Please design the piece that holds the top of a suspension spring and limits how far the wheel can rise. An upright M8 rod, fixed to the chassis, runs through the spring. The spring's foot sits on the moving drive unit; call that seat zero at mid travel. The spring is 22 mm outside and 17 mm inside, and its top is at 70 mm. An M8 nut on the rod, 13 mm across flats, presses your piece down onto it.

The seat rises 8 mm. At that point a rubber ring on your piece's lower end must meet it. The ring is 8 mm thick, 15 mm outside and 8.5 mm in bore. The spring pushes with up to 192 N. On the stop, count on 440 N, half the laden robot. Two per robot, 200 a year.

Everything here is round about the rod, so the part is turned from 6061 bar and parted off. A flange of 25 x 3 mm covers the 22 mm spring and gives the nut its seat.

The body hangs down inside the spring. Its length follows from the stop: 70 mm of spring, less 8 mm of travel and 8 mm of rubber, leaves 54 mm. Its diameter of 15 mm matches the rubber ring and clears the spring by 1 mm all round, so it also keeps the coils upright. The bore of 8.5 mm slides freely over the rod.

The lower edge is chamfered to 14 mm. There the section is 97 mm², and 440 N press it with 4.5 MPa. Strength decides nothing, so aluminium does.

CAD program (CadQuery, mm):

```python
"""Spring guide. z = 0 is the flange's underside, on the spring's top: 70 mm above the seat at mid travel."""

import cadquery as cq

LEAD_IN = 0.5
STROKE = 8
SPRING_L = 70
BUFFER_D = 15
BUFFER_BORE = 8.5
BUFFER_H = 8
GUIDE_FLANGE = 25
GUIDE_T = 3
GUIDE_L = round(SPRING_L - STROKE - BUFFER_H)


def turned(profile):
    """Half the section of a round piece, from (diameter, z) points."""
    return cq.Workplane("XZ").polyline([(d / 2, z) for d, z in profile]).close()


GUIDE_PROFILE = [(GUIDE_FLANGE, GUIDE_T), (GUIDE_FLANGE, 0), (BUFFER_D, 0), (BUFFER_D, LEAD_IN - GUIDE_L), (BUFFER_D - 1, -GUIDE_L)]


def make_spring_guide():
    section = turned([(BUFFER_BORE, GUIDE_T), *GUIDE_PROFILE, (BUFFER_BORE, -GUIDE_L)])
    return section.revolve(360, (0, 0, 0), (0, 1, 0))


result = make_spring_guide()
```
